A lifting handle is bolted to the top of a thin sheet housing, close to its end wall. Design the stiffener that takes the pull from the bolts into that wall.

Datum: the corner where the wall's inner face meets the underside of its top flange.

- Flange: 0.76 mm thick, reaches 57.2 mm in from the wall.
- Handle holes: two, 6.6 mm, 117 mm apart, 43.2 mm in from the wall. Flange nuts of 14.2 mm diameter tighten from below.
- Rivet tails come through the flange 139 mm either side of centre.
- Free depth below the flange: 100 mm.
- Load: 250 N straight up, shared by both bolts. Assume no help from the thin flange.

The space is closed and dry. 6,000 a year.

The pull acts 43 mm from the wall, so this is a bending problem. An angle answers it: one leg under the flange, the other flat on the wall, where it can be spot-welded.

Length and gauge settle the stress. At 160 mm long and 1.52 mm thick, 250 × 42.5 / (160 × 1.52² / 6) = 172 MPa at the wall. In 0.76 mm sheet it would be four times that, about 700 MPa, and would fold. Zinc-coated steel suits the dry space and welds to the wall.

The upper leg runs to the flange's edge, 57.2 mm, so the nuts seat fully. The wall leg is 30 mm deep. Ends at ±80 mm stay well clear of the rivet tails at ±139 mm. Two 6.6 mm holes match the handle's. The blank is laser-cut and bent once, with a 2 mm inner radius.

The model, in CadQuery:

```python
"""Handle bracket. The origin is the datum corner; x runs down the wall, y along it and z in from it."""

import cadquery as cq

T = 0.76  # zinc-coated sheet
HEAVY_T, HEAVY_R = 1.52, 2  # the bracket's sheet and inner bend radius
END_FLANGE = 58
BRACKET_L, BRACKET_LEG = 160, 30  # an angle under each handle
M6_HOLE = 6.6
HANDLE_PITCH = 117
HANDLE_IN = 44

bracket = (
    cq.Workplane("XZ")
    .polyline(
        [
            (0, 0),
            (BRACKET_LEG, 0),
            (BRACKET_LEG, HEAVY_T),
            (HEAVY_T, HEAVY_T),
            (HEAVY_T, END_FLANGE - T),
            (0, END_FLANGE - T),
        ]
    )
    .close()
    .extrude(BRACKET_L / 2, both=True)
)
bracket = bracket.edges(cq.selectors.NearestToPointSelector((0, 0, 0))).fillet(HEAVY_R + HEAVY_T)
bracket = bracket.edges(cq.selectors.NearestToPointSelector((HEAVY_T, 0, HEAVY_T))).fillet(HEAVY_R)

holes = (
    cq.Workplane("YZ")
    .center(0, HANDLE_IN - T)
    .rarray(HANDLE_PITCH, 1, 2, 1)
    .circle(M6_HOLE / 2)
    .extrude(BRACKET_LEG, both=True)
)

result = bracket.cut(holes)
```
